- One half of a 2.45 GHz dipole, in electrical contact with the post that carries it.
- Post: an M3 x 0.5 thread through a wall 3.9 mm thick, with a flat seat 6 mm across. The seat is 8.4 mm from the post's axis.
- Behind the wall, a live conductor stands on the axis and reaches 2.75 mm out from it toward the arm. Keep at least 1.5 mm of air to it.
- The tip should start 27 to 28 mm from the axis. It is then shortened in small steps to tune the antenna, so the arm must come out and go back to the same place many times.
- Only hand forces act on it. Up to 95 °C.
- One needed a year.

Repeated removal decides the shape. The arm is hexagon brass bar, 5 mm across flats, so a nut driver can turn it from the tip, even after the tip has been trimmed. Its corners measure 5.8 mm and fit the 6 mm seat.

The shoulder, not the thread, sets the position and makes the contact. A groove, 0.9 mm wide and 2.2 mm across, ends the thread there, so the shoulder can close fully.

The M3 stud is 4 mm long. It fills the 3.9 mm wall and stands 0.1 mm into the bore, which leaves 8.4 - 4 - 2.75 = 1.65 mm to the live conductor.

The hexagon is 18.85 mm long and puts the tip 27.25 mm from the axis, slightly long, since trimming only removes metal. C360 turns cleanly from bar and files easily.

The model, in FreeCAD:

```python
"""Earthed arm. Its shoulder is at z = 0, 8.4 mm from the post's axis, and its tip points to +z."""

import math

import FreeCAD as App
import Part
from FreeCAD import Vector

LEAD_IN = 0.3
DIPOLE_L = 54.5
ARM_AF = 5
ARM_SEAT = 8.4
STUD_D = 3
STUD_RELIEF_D = 2.2
STUD_RELIEF_W = 0.9
EARTHED_STUD = 4


def hexagon(across_flats):
    r = across_flats / 2 / math.cos(math.radians(30))
    angles = [math.radians(60 * i) for i in range(6)]
    points = [Vector(r * math.cos(a), r * math.sin(a), 0) for a in angles]
    return Part.Face(Part.makePolygon(points + points[:1]))


def relief(thread_d, groove_d, width):
    """The groove in which a thread ends at its shoulder."""
    base = Vector(0, 0, -width)
    ring = Part.makeCylinder(thread_d / 2, width, base)
    return ring.cut(Part.makeCylinder(groove_d / 2, width, base))


stud = EARTHED_STUD

thread = Part.makeCylinder(STUD_D / 2, stud, Vector(0, 0, -stud))
end = [e for e in thread.Edges if e.CenterOfMass.z < -stud + 0.01]
thread = thread.makeChamfer(LEAD_IN, end)
thread = thread.cut(relief(STUD_D, STUD_RELIEF_D, STUD_RELIEF_W))

arm = hexagon(ARM_AF).extrude(Vector(0, 0, DIPOLE_L / 2 - ARM_SEAT))
arm = arm.fuse(thread).removeSplitter()

result = arm
Part.show(result)
```
